This rod guides the tooling plate of an air slide and runs in two 8 mm ball bushings inside a block 53 mm long. Distances are from the block's front face.

Retracted, the plate's rear face is 6 mm ahead; extended, 26.5 mm. The rod's front end sits 0.5 mm deep in the plate and is held by an M5 x 10 socket screw, of which 8.7 mm reaches past the rod's end face. The screw is tightened to 4 N m from the front, and the rod must be held from the rear meanwhile. The front bushing is centred 10.8 mm back; the rear one's balls run to 33.6 mm and must stay on the rod. At most 5 mm may stick out behind the block.

Worst load: 27 N sideways, 7 mm ahead of the plate's rear face. The rod is pushed into the bushings from the front. We need 20,000 a year.

Balls need a hard, ground track, so I start from induction-hardened, chromed 8 mm shafting and only cut it off, face it and work its soft core.

Length: 0.5 mm in the plate, 6 mm gap, 53 mm block and 3 mm of tail make 62.5 mm. At full stroke the tail is 35.5 mm behind the front face; less its 0.8 mm chamfer, 34.7 mm carries balls, against the 33.6 mm needed. A rod 2 mm shorter would let the last balls run off. The chamfer also leads the rod into the bushings.

The M5 thread is 10.5 mm deep for 8.7 mm of screw. In the tail, a slot 5.5 x 1.5 mm and 2 mm deep takes a flat screwdriver against the tightening torque, with no flats on the running surface. Bending at the front bushing, 44.3 mm from the load, is 27 x 44.3 / 50 = 24 MPa, so strength isn't the limit.

The part in OpenSCAD (millimetres):

```openscad
// Guide rod. The end that meets the plate on z = 0, the rod below it.

$fn = 96;

GAP_RETRACTED = 6;  // body to plate
ROD_D = 8;
EDGE_BREAK = 0.3;
M5 = 5;
M5_DRILL = 4.2;
M5_MOUTH = 5.4;
DRILL_POINT = 140;
BODY_L = 53;
ROD_SEAT_DEPTH = 0.5;
GUIDE_OVERHANG = 3;  // behind the body when retracted; extended, the rod just spans the rear bushing's balls
GUIDE_ROD_L = ROD_SEAT_DEPTH + GAP_RETRACTED + BODY_L + GUIDE_OVERHANG;
GUIDE_THREAD_DEPTH = 10.5;
GUIDE_DRILL_DEPTH = 13;
GUIDE_TIP_CHAMFER = 0.8;  // enters the ball bushing
// in the soft core; an ISO 2380 1 x 4.5 blade holds the rod against its bolt
TAIL_SLOT_L = 5.5;
TAIL_SLOT_W = 1.5;
TAIL_SLOT_DEPTH = 2;
eps = 0.01;

// A blind hole below z = 0 that ends in the drill's point, with a wider threaded first part.
module drilled(d, depth, mouth, thread_d, thread_depth) {
    rotate_extrude()
        polygon([
            [0, eps],
            [mouth / 2, eps],
            [mouth / 2, 0],
            [thread_d / 2, (thread_d - mouth) / 2],
            [thread_d / 2, -thread_depth],
            [d / 2, -thread_depth],
            [d / 2, -depth],
            [0, -depth - d / 2 / tan(DRILL_POINT / 2)]
        ]);
}

// A round bar below z = 0 with chamfered ends.
module bar(d, l, tip_chamfer, top_chamfer) {
    rotate_extrude()
        polygon([
            [0, 0],
            [d / 2 - top_chamfer, 0],
            [d / 2, -top_chamfer],
            [d / 2, -l + tip_chamfer],
            [d / 2 - tip_chamfer, -l],
            [0, -l]
        ]);
}

module slot(l, w, h) {
    linear_extrude(h)
        hull()
            for (x = [-1, 1])
                translate([x * (l - w) / 2, 0])
                    circle(d = w);
}

difference() {
    bar(ROD_D, GUIDE_ROD_L, GUIDE_TIP_CHAMFER, EDGE_BREAK);
    drilled(M5_DRILL, GUIDE_DRILL_DEPTH, M5_MOUTH, M5, GUIDE_THREAD_DEPTH);
    translate([0, 0, -GUIDE_ROD_L - eps])
        slot(TAIL_SLOT_L, TAIL_SLOT_W, TAIL_SLOT_DEPTH + eps);
}
```
